A drive's tray needs a lid that also carries its connectors and withstands hosing, 6,000 a year. With Y from the motor's flange, Z from its lower edge and X from the middle, the tray's joint rises 8.5 degrees from Y 48, Z 115.5 to Y 283, 64 wide up to Y 74 and 97 behind it, with M4 threads at X ±41.5, Y 80.5 and 266 and a 1 mm gasket gap; two M5 heads at X ±15.5, Y 41.5 must stay reachable from above. Two cable sockets at X ±17, Y 187, with 31 x 76 flanges, mount from below at Z = 150 by M3 screws 31.5 either side of centre, while cable hoods screw down with M4 on the same axes and unused sockets take snap-in lids; an M12 socket with an M16 x 1.5 rear thread sits at Y = 124; the drive runs on 600 V, so an M4 screw from below at X 26, Y 108, Z = 138.5 earths the lid; and nothing may pass Z = 188.

The curved top, wells and bosses call for a casting, and at this volume a die-cast A380 shell with walls of 3 to 4, and about 7 round the wells, needs only its joint milled, its holes drilled and tapped, and paint.

- A raised box ends at Z = 169. Two wells of 22 x 54 open it to the sockets, which seal on a collar at Z = 150.
- Hood and socket screws share an axis, so both threads are blind. About 1.5 of metal stays between the drill points, so neither hole lets water through.
- The rooms under the wells are wider than the wells. This leaves ceilings at Z = 160.8 for the lids' hooks to catch.
- The M12 socket gets a boss 8 deep for its M16 thread.
- At the nose, the sealed front wall stands behind the two M5 heads. Cheeks 3 thick run forward on either side, so the screws are reached from above without opening the drive.

CAD program (build123d, mm):

```python
"""Top cover."""

import math
from functools import cache
from build123d import *

SHAFT_HEIGHT = 48
DRAFT, CORE_DRAFT = 0.6, 1.2  # degrees, on the outside and on cores
STOCK = 0.5  # left on cast faces that are machined
CAST_R = 0.8  # at the floors of cored rooms
CLEAR = {3: 3.4, 4: 4.5, 5: 5.5}  # clearance holes
TAP_DRILL = {3: 2.5, 4: 3.3, 5: 4.2, 6: 5.0, 12: 10.5, 16: 14.5}
HALF = SHAFT_HEIGHT
WALL, COVER_WALL = 3.5, 3
GAP = 1
NOSE_Y, NOSE_HALF, NOSE_BLEND, NOSE_WALL_Y = 36.5, 31.5, 3, 48
BOX_FRONT, BOX_EDGE_R = 74.5, 3
SKIRT_Z = 79
COVER_END = 283
HOUSING_END = 291
SEAM_Z, SEAM_ANGLE = 115.5, 8.5  # the joint is level along the nose, then rises
SHOULDER_LINE = [(70, 140.5), (90, 144.2), (128, 149.4), (170, 152.3), (230, 154.4), (300, 155.2)]
CROWN_LINE = [(49.5, 150), (77, 152), (120, 154.7), (170, 156.5), (235, 157.6)]
CROWN_HALF, CROWN_END, CROWN_R = 37, 227, 1.4
RIDGE_HALF = 24
RIDGE_TOP = 158.5
CHEEK_T, CHEEK_LINE, BROW_R, BROW_Y = 3, [(36.6, 110), (41.8, 137)], 4, 51  # the cheeks' curved front, and the top of the wall between them
COVER_SCREWS = {(41.5, 80.5): 143.5, (41.5, 266): 155.5}  # place of a pair: height of its seat
BOSS_R = 4
SMALL_BOSS_R = 3.5
BRIDGE_Y = 276
TERMINAL_HALF, TERMINAL_Y, TERMINAL_L, TERMINAL_TOP = 33.5, 187, 75, 169
WELL_X, WELL_W, WELL_L, WELL_DEPTH, WELL_DRAFT = 17, 22, 54, 8.2, 1.5
COLLAR_Z, COLLAR_ROOM, COLLAR_GROOVE = 150, (26, 68), (2.8, 62, 10)  # each socket's flange seals on a collar under its well
HOOD_Y = 31.5  # a boss at each end of a well: M4 from above for the cable plug's hood, M3 from below for the socket
LID_POCKET = 1.1
PLUG_Y = 124
PLUG_SEAT = 156.3
PLUG_D = 15
PLUG_BOSS = 8
IO_THREAD = 16
IO_FLANGE_D = 20
DISH_Y, DISH_D, DISH_DEPTH = 272, 22, 1.2  # the round dish in the ridge
POWER_Y = 172
LINK_Z = 141.4
LINK_HOLES = [(side * WELL_X, y) for y in (-HOOD_Y, HOOD_Y) for side in (-1, 1)]
HYBRID_FLANGE_L = 76
COVER_EARTH_AT = (26, 108)
COVER_EARTH_Z = 138.5
EARTH_BOSS_R = 4.3
SIDE = Plane.YZ  # sketches of side views: (y, z)


def slope(angle):
    return math.tan(math.radians(angle))


def seam_z(y):
    return SEAM_Z + (y - NOSE_WALL_Y) * slope(SEAM_ANGLE)


COVER_SEATS = [(side * x, y, z) for (x, y), z in COVER_SCREWS.items() for side in (-1, 1)]
LINK_SCREWS = [(x, TERMINAL_Y + y) for x, y in LINK_HOLES]
Z = Vector(0, 0, 1)
COVER_HOLES = [
    *[((x, y, z), -Z, CLEAR[4], z - seam_z(y) + 1, 0) for x, y, z in COVER_SEATS],
    *[((x, y, COLLAR_Z), Z, 3, 7, 6.2) for x, y in LINK_SCREWS],
    *[((x, y, TERMINAL_TOP - LID_POCKET), -Z, 4, 7.6, 6.5) for x, y in LINK_SCREWS],
    ((*COVER_EARTH_AT, COVER_EARTH_Z), Z, 4, 8.8, 7.6),
    ((0, PLUG_Y, PLUG_SEAT), -Z, IO_THREAD, PLUG_BOSS + 5, PLUG_BOSS + 3),
]


def drafted(sketch, start, end, angle=DRAFT, plane=Plane.XY, tip_r=0):
    """The sketch at start, drawn to end along the plane's normal and narrowing by the draft angle; tip_r rounds its far edges."""
    solids = []
    for face in sketch.faces():
        solid = Solid.extrude_taper(face if face.normal_at().Z > 0 else -face, (0, 0, abs(end - start)), angle)
        if tip_r:
            solid = solid.fillet(tip_r, solid.faces().sort_by(Axis.Z)[-1].edges())
        solids.append((solid if end > start else solid.mirror(Plane.XY)).moved(plane.location * Pos(0, 0, start)))
    return solids


def posts(places, radius, start, end, angle=CORE_DRAFT, plane=Plane.XY):
    """Round bosses or core pins: of that radius at their tip, end, and thicker by the draft at their root, start."""
    cone = Solid.make_cone(radius + abs(end - start) * slope(angle), radius, abs(end - start))
    return [cone.moved(plane.location * Pos(x, y, start) * Rot(0 if end > start else 180, 0, 0)) for x, y in places]


def pins(places, drill, start, end, plane=Plane.XY):
    """Core pins that leave a skin for a drill of that size."""
    return posts(places, drill / 2 - 0.2 - abs(end - start) * slope(CORE_DRAFT), start, end, plane=plane)


def drilled(holes):
    """What drill and tap take out; a thread is plain at its major diameter."""
    cuts = []
    for mouth, way, d, depth, tapped in holes:
        r = (TAP_DRILL[d] if tapped else d) / 2
        thread = [(d / 2, -1), (d / 2, tapped), (r, tapped)] if tapped else [(r, -1)]
        cuts.append(turned([(0, -1), *thread, (r, depth), (0, depth + r * slope(31))]).moved(Plane(origin=mouth, z_dir=way).location))
    return cuts


def turned(profile):
    """A solid of revolution about Z from its (radius, z) corners."""
    return Solid.revolve(Face(Wire.make_polygon([(r, 0, z) for r, z in profile])), 360, Axis.Z)


TOP = 160  # the housing's draft starts here, and the cover's at the nose's joint
HOUSING_GROW = (TOP - SKIRT_Z) * slope(DRAFT)
COVER_GROW = 0.75


@cache
def plan(grow=0.0, end=HOUSING_END + 9, nose_y=NOSE_Y, half=HALF, nose=True):
    """The outline from above, grown by grow at the front and sides; the rear stays at end."""
    with BuildSketch() as outline:
        with Locations((0, BOX_FRONT - grow)):
            Rectangle(2 * (half + grow), end - BOX_FRONT + grow, align=(Align.CENTER, Align.MIN))
        if nose:
            with Locations((0, nose_y - grow)):
                Rectangle(2 * (NOSE_HALF + grow), BOX_FRONT - nose_y, align=(Align.CENTER, Align.MIN))
        front = [v for v in outline.vertices() if v.Y < BOX_FRONT + 10]
        inside = [v for v in front if nose and abs(v.X) < NOSE_HALF + 1.5 and v.Y > nose_y + 10]
        fillet([v for v in front if v not in inside], min(max(BOX_EDGE_R + grow, 2), half - NOSE_HALF - NOSE_BLEND - 0.2))
        if inside:
            fillet([v for v in outline.vertices() if any(math.dist(tuple(v), tuple(w)) < 0.01 for w in inside)], NOSE_BLEND)
    return outline.sketch


def side_view(corners, half=60):
    """A prism across the product from its (y, z) corners."""
    return Solid.extrude(Face(Wire.make_polygon([(-half, y, z) for y, z in corners])), (2 * half, 0, 0))


def under_seam(lift=0.0, stock=0.0):
    """All that lies under the joint of housing and cover."""
    step = [(NOSE_WALL_Y, SEAM_Z + lift + stock)] if stock else []
    return side_view([(0, -10), (0, SEAM_Z + lift), (NOSE_WALL_Y, SEAM_Z + lift), *step, (COVER_END, seam_z(COVER_END) + lift + stock), (COVER_END + 0.2, TOP + 20), (320, TOP + 20), (320, -10)])


@cache
def tray_opening(nose=True):
    """The mouth of the tray, round the bosses of the cover screws."""
    with BuildSketch() as mouth:
        add(plan(HOUSING_GROW - WALL - 0.3, BRIDGE_Y + 1, NOSE_WALL_Y + 0.5, nose=nose))
        for x, y, _ in COVER_SEATS:
            with Locations((x + math.copysign(5, x), y + (-5 if y < POWER_Y else 10))):
                RectangleRounded(2 * BOSS_R + 10, 2 * BOSS_R + (10 if y < POWER_Y else 20), BOSS_R - 0.1, mode=Mode.SUBTRACT)
    return mouth.sketch


def under_line(line, drop=0.0, front=None):
    """All that lies under a curve of the side view; front: two points of an arc that leads up to it."""
    points = [(y, z - drop) for y, z in line]
    with BuildPart() as prism:
        with BuildSketch(SIDE) as view:
            with BuildLine():
                Spline(*points)
                start = (front or points)[0]
                Polyline(points[-1], (line[-1][0], 100), (start[0], 100), start)
                if front:
                    ThreePointArc(*front, points[0])
            make_face()
            if front:
                fillet(view.vertices().sort_by_distance((*points[0], 0))[0], BROW_R)
        extrude(amount=60, both=True)
    return prism.part


def rounded_top(solid, radius):
    """Rounds the edges of the curved top, except across its rear end."""
    curved = [f for f in solid.faces() if f.geom_type not in (GeomType.PLANE, GeomType.CONE)]
    walls = [e for f in solid.faces() if f not in curved and f.bounding_box().size.Z > 5 and f.normal_at().Y < 0.9 for e in f.edges()]
    return solid.fillet(radius, [e for f in curved for e in f.edges() if e in walls])


COVER_FOOT, COVER_PIN = SEAM_Z - 1, 12
COVER_REAR = COVER_END - 0.4


def ahead_of_wall(back=0.0):
    """All that lies ahead of the cover's leaning front wall."""
    lean = (BROW_Y - NOSE_WALL_Y) / (CROWN_LINE[0][1] - SEAM_Z)
    return side_view([(0, 100), *[(NOSE_WALL_Y + back + 0.2 + (z - SEAM_Z) * lean, z) for z in (100, 180)], (0, 180)])


@cache
def cover_skin():
    """The cover as a solid block."""
    with BuildPart() as skin:
        shoulders = drafted(plan(COVER_GROW, COVER_REAR + 0.4, nose=False), COVER_FOOT, TOP)[0] & under_line(SHOULDER_LINE)
        add(rounded_top(shoulders.solid(), 1))
        crown = drafted(plan(COVER_GROW, CROWN_END, NOSE_Y - 10, CROWN_HALF), COVER_FOOT, TOP)[0] & under_line(CROWN_LINE, 0, CHEEK_LINE)
        add(rounded_top(crown.solid(), CROWN_R))
        with BuildSketch(mode=Mode.PRIVATE) as bay:  # between the cheeks, for the nose screws
            with Locations((0, BROW_Y + 2)):
                RectangleRounded(2 * (NOSE_HALF - CHEEK_T) + 1.4, 30, 1.5, align=(Align.CENTER, Align.MAX))
        add(drafted(bay.sketch, CROWN_LINE[0][1] + 3, COVER_FOOT)[0] & ahead_of_wall(), mode=Mode.SUBTRACT)
        with BuildSketch(mode=Mode.PRIVATE) as ridge:
            with Locations((0, COVER_REAR)):
                Rectangle(2 * RIDGE_HALF + 1.2, 70, align=(Align.CENTER, Align.MAX))
        add(drafted(ridge.sketch, RIDGE_TOP - 7, RIDGE_TOP, 5))
        with BuildSketch(mode=Mode.PRIVATE) as terminal:
            with Locations((0, TERMINAL_Y)):
                RectangleRounded(2 * TERMINAL_HALF + 0.4, TERMINAL_L + 0.4, 2.8)
        add(drafted(terminal.sketch, TERMINAL_TOP - 16, TERMINAL_TOP, 1))
        add(posts([(0, PLUG_Y)], PLUG_D / 2 + 2, PLUG_SEAT - 3, PLUG_SEAT, 10))
        for x, y, z in COVER_SEATS:
            add(posts([(x, y)], 4.4, z - 3, z, 5))
        add(under_seam(GAP, -STOCK), mode=Mode.SUBTRACT)
        add(posts([(0, DISH_Y)], DISH_D / 2 - 1, RIDGE_TOP + 1, RIDGE_TOP - DISH_DEPTH, 10), mode=Mode.SUBTRACT)
    return skin.part


@cache
def cover_core():
    """The room under the cover."""
    with BuildPart() as room:
        add(rounded_top((drafted(tray_opening(nose=False), COVER_FOOT, TOP, CORE_DRAFT)[0] & under_line(SHOULDER_LINE, COVER_WALL)).solid(), CAST_R))
        crown = drafted(plan(COVER_GROW - WALL - 0.05, CROWN_END - WALL, NOSE_WALL_Y + 0.8, CROWN_HALF), COVER_FOOT, TOP, CORE_DRAFT)[0] & under_line(CROWN_LINE, COVER_WALL)
        add(rounded_top(crown.solid(), CAST_R))
        add(ahead_of_wall(COVER_WALL + 0.4), mode=Mode.SUBTRACT)
        with BuildSketch(mode=Mode.PRIVATE) as ridge:
            with Locations((0, BRIDGE_Y - 1)):
                RectangleRounded(2 * (RIDGE_HALF - COVER_WALL) + 1, 60, 3, align=(Align.CENTER, Align.MAX))
        add(drafted(ridge.sketch, LINK_Z, RIDGE_TOP - COVER_WALL - DISH_DEPTH, 2, tip_r=CAST_R))
        with BuildSketch(mode=Mode.PRIVATE) as collar:
            with Locations((0, TERMINAL_Y)):
                RectangleRounded(2 * TERMINAL_HALF + 3, HYBRID_FLANGE_L + 1.5, 2)
        add(drafted(collar.sketch, TOP, COLLAR_Z, 2), mode=Mode.SUBTRACT)
        with BuildSketch(mode=Mode.PRIVATE) as rooms:  # the lids' barbs catch under their ceilings
            with Locations((-WELL_X, TERMINAL_Y), (WELL_X, TERMINAL_Y)):
                RectangleRounded(*COLLAR_ROOM, 2)
            with Locations(*[(x, y + math.copysign(5, y - TERMINAL_Y)) for x, y in LINK_SCREWS]):
                SlotCenterToCenter(10, 2 * SMALL_BOSS_R, rotation=90, mode=Mode.SUBTRACT)
        add(drafted(rooms.sketch, COLLAR_Z, TERMINAL_TOP - WELL_DEPTH, WELL_DRAFT))
        with BuildSketch(mode=Mode.PRIVATE) as groove:
            with Locations((0, TERMINAL_Y)):
                RectangleRounded(*COLLAR_GROOVE[:2], 1.2)
        add(drafted(groove.sketch, COLLAR_Z, COLLAR_Z + COLLAR_GROOVE[2], WELL_DRAFT))
        add(posts([(0, PLUG_Y)], IO_FLANGE_D / 2 + 0.7, TOP, PLUG_SEAT - PLUG_BOSS, 2), mode=Mode.SUBTRACT)
        add(posts([COVER_EARTH_AT], EARTH_BOSS_R, TOP, COVER_EARTH_Z, CORE_DRAFT), mode=Mode.SUBTRACT)
        for x, y, z in COVER_SEATS[:2]:
            add(pins([(x, y)], CLEAR[4], seam_z(y) - 0.5, z - COVER_PIN))
    return room.part


@cache
def wells(grow=0.0):
    with BuildSketch() as pair:
        with Locations((-WELL_X, 0), (WELL_X, 0)):
            RectangleRounded(WELL_W + 2 * grow, WELL_L + 2 * grow, 3 + grow)
    return pair.sketch


@cache
def lid_seat(grow=0.0):
    with BuildSketch() as seat:
        RectangleRounded(2 * (TERMINAL_HALF + grow) - 3.4, TERMINAL_L + 2 * grow - 4, 2)
    return seat.sketch


@cache
def cover_openings():
    """What the top half of the die sinks into the cover: the lid gasket's pocket, the two wells, and the holes for the M12 socket and the two front cover screws."""
    pocket = drafted(Pos(0, TERMINAL_Y) * lid_seat(0.3), TERMINAL_TOP, TERMINAL_TOP - LID_POCKET, 5)
    screws = [pin for x, y, z in COVER_SEATS[:2] for pin in pins([(x, y)], CLEAR[4], z, z - COVER_PIN)]
    return [*pocket, *drafted(Pos(0, TERMINAL_Y) * wells(0.2), TERMINAL_TOP, TERMINAL_TOP - WELL_DEPTH, WELL_DRAFT), *posts([(0, PLUG_Y)], TAP_DRILL[IO_THREAD] / 2 - 0.6, PLUG_SEAT, PLUG_SEAT - PLUG_BOSS, 2), *screws]


@cache
def cover_casting():
    with BuildPart() as cover:
        add(cover_skin())
        add(cover_core(), mode=Mode.SUBTRACT)
        add(cover_openings(), mode=Mode.SUBTRACT)
    return cover.part


with BuildPart() as cover:
    add(cover_casting())
    add(under_seam(GAP), mode=Mode.SUBTRACT)
    add(drilled(COVER_HOLES), mode=Mode.SUBTRACT)

result = cover.part
```
